- What it does: clamps a scrubber's rear wiping rubber against a curved steel wall. The rubber is changed by hand, without tools.
- Datum: the wall's centre of curvature, heights from the rubber's lower edge. Angles run from the machine's centreline, positive toward the latch.
- Wall: outer radius 636 mm, from 25 mm height up. The rubber on it is 4 mm thick and must stay free to bend below 25 mm.
- Thumb screws M5 in the wall, at 50 mm height: −44°, −34°, −20°, −7°, 7°, 20° and 34°.
- A short end piece takes over at 39.6°. A draw latch pulls the two together; its half on this part has a foot 24 mm high and 30 mm long, welded on near the joint.
- The beam's top plate begins at 76 mm height.
- Drag on the rubber: 100 N sideways.
- Dirty water and detergent; 200 a year.

The rubber needs even pressure along almost a metre of curve, and the part lies in dirty water. A stainless 304 strip, 3 mm thick, is cut flat with its holes and then rolled to shape. Stainless also takes the latch's weld without a coating to burn.

Its inner radius is 640 mm, the wall's 636 plus the rubber. The arc runs from −46° to 39°, about 950 mm long. That covers all seven screws and leaves a gap of some 7 mm to the end piece, which the latch can draw on.

The strip reaches from 30 to 72 mm in height. Its lower edge stays 5 mm above the wall's, so it does not hinder the rubber's lip, and its upper edge stays below the top plate. The 42 mm between them also carry the latch's 24 mm foot. The holes lie on the 50 mm line. Round 5.5 mm holes throughout would defeat the latch: the band would slide only 0.25 mm from centre before its holes met the M5 screws, and the screw at 34° would then take the pull. To take up 0.5 mm of slack between band and rubber, the band must travel 0.7 mm there (0.5 mm × 78° in radians). So the six holes from −34° to 34° are slots, 5.5 mm high and 9 mm long along the arc, which give 2 mm each way. The hole at −44° is round, 5.5 mm wide, and anchors the band; all thumb screws go in loosely first, the end piece's too, so that the latch has something to pull against. Then the latch is shut, and the screws are tightened after it.

The part in CadQuery (millimetres):

```python
"""Rear band. Its middle lies on -x here; on the machine that is at -3.5 degrees from the centreline."""

import cadquery as cq

REAR_BAND, REAR_BAND_TURN = (640, 3, 42.5, 30, 72), -3.5
REAR_TURNS = (-44, -34, -20, -7, 7, 20, 34, 44)
BAND_SCREW_Z = 50
BAND_SLOT_L = 9  # the latch can draw the band 2 each way along its screws
CLEARANCE = {3: 3.4, 4: 4.5, 4.2: 4.8, 5: 5.5, 6: 6.6, 8: 9, 10: 11}
SCREW_D, SCREW_L = 5, 12


def arc_strip(radius, t, half_turn, z0, z1):
    """A rolled strip round the z axis, with its middle toward -x."""
    return (
        cq.Workplane("XZ")
        .moveTo(radius, z0)
        .lineTo(radius + t, z0)
        .lineTo(radius + t, z1)
        .lineTo(radius, z1)
        .close()
        .revolve(2 * half_turn, (0, 0, 0), (0, 1, 0))
        .rotate((0, 0, 0), (0, 0, 1), 180 - half_turn)
    )


over = 1
radius, t = REAR_BAND[:2]
seat = cq.Workplane("YZ", origin=(-(radius + t + over), 0, BAND_SCREW_Z))
hole = seat.circle(CLEARANCE[SCREW_D] / 2).extrude(SCREW_L + over)
slot = seat.slot2D(BAND_SLOT_L, CLEARANCE[SCREW_D]).extrude(SCREW_L + over)
turns = [turn - REAR_BAND_TURN for turn in REAR_TURNS]

strip = arc_strip(*REAR_BAND)
strip = strip.cut(hole.rotate((0, 0, 0), (0, 0, 1), turns[0]))  # the round hole anchors the band
for turn in turns[1:-1]:  # the last screw is the end piece's
    strip = strip.cut(slot.rotate((0, 0, 0), (0, 0, 1), turn))

result = strip
```
